We need the root of a hanging, bending arm: the piece between a flat plate above and the first spring below. The datum is the arm's axis.

- The spring is 42.5 mm outside, with 2.5 mm wire, and is potted to this part with epoxy. It pushes up with 35 N at rest and up to 60 N in tight bends, and tips the part with up to 0.4 N m. Until the ropes are fitted, the arm hangs from this part with 4 N.
- Six coated ropes of 0.8 mm run through: three at 36 mm radius at 0°, 120° and 240°, and three at 30 mm radius at 60°, 180° and 300°. They rub as the arm moves.
- A soft 12 mm hose slides through the middle.
- Three M2.5 screws at 35 mm radius, at 90°, 210° and 330°, come from below and go on up through the plate.

It gets splashed with water. Five a year.

At work the spring pushes this part against the plate, and that decides how little it needs. At the worst tipping, 0.4 N m over 35 N moves the push only 11 mm off the axis. A disc of 90 mm reaches out to 45 mm, so it doesn't rock. The three light screws only hold it in place, and carry the arm's 4 N before the ropes are fitted.

It is PLA, 5 mm thick, printed flat. A ring seat 1.2 mm deep centres the spring with 0.2 mm of play, keys the epoxy, and leaves 3.8 mm of material behind it.

The six rope holes are drilled to 1.6 mm after printing, because printed holes this small come out rough and tight. Both mouths are chamfered by 0.5 mm, so that the rope's coating doesn't run over a sharp edge. The hose bore is 13.5 mm with 1 mm chamfers, which lets the hose slide.

CAD program (CadQuery, mm):

```python
"""Base flange."""

import math
import cadquery as cq

CLEAR_M2_5 = 2.9
WINCHES = 6
DISC_T = 5
FLANGE_D = 90
DISC_EDGE = 0.4
HOSE_BORE = 13.5
HOSE_MOUTH = 1
TENDON_HOLE = 1.6
TENDON_MOUTH = 0.5
UPPER_TENDON_R, LOWER_TENDON_R = 36, 30
TENDONS = [((UPPER_TENDON_R, LOWER_TENDON_R)[k % 2], k * 360 / WINCHES) for k in range(WINCHES)]  # radius, angle
FLANGE_SCREWS = [(35, 90 + 120 * k) for k in range(3)]
UPPER_COIL = (40, 2.5, 6)
SEAT_DEPTH = 1.2
SEAT_PLAY = 0.2


def polar(radius, angle):
    return radius * math.cos(math.radians(angle)), radius * math.sin(math.radians(angle))


seat = (
    cq.Workplane("XY")
    .circle((UPPER_COIL[0] + UPPER_COIL[1]) / 2 + SEAT_PLAY)
    .circle((UPPER_COIL[0] - UPPER_COIL[1]) / 2 - SEAT_PLAY)
    .extrude(SEAT_DEPTH)
)

result = (
    cq.Workplane("XY")
    .circle(FLANGE_D / 2)
    .extrude(DISC_T)
    .edges("%CIRCLE")
    .chamfer(DISC_EDGE)
    .faces(">Z")
    .workplane(origin=(0, 0, 0))
    .hole(HOSE_BORE)
    .edges(cq.selectors.RadiusNthSelector(0))
    .chamfer(HOSE_MOUTH)
    .cut(seat)
    .faces(">Z")
    .workplane(origin=(0, 0, 0))
    .pushPoints([polar(*t) for t in TENDONS])
    .hole(TENDON_HOLE)
    .edges(cq.selectors.RadiusNthSelector(0))
    .chamfer(TENDON_MOUTH)
    .faces(">Z")
    .workplane(origin=(0, 0, 0))
    .pushPoints([polar(*s) for s in FLANGE_SCREWS])
    .hole(CLEAR_M2_5)
)
```
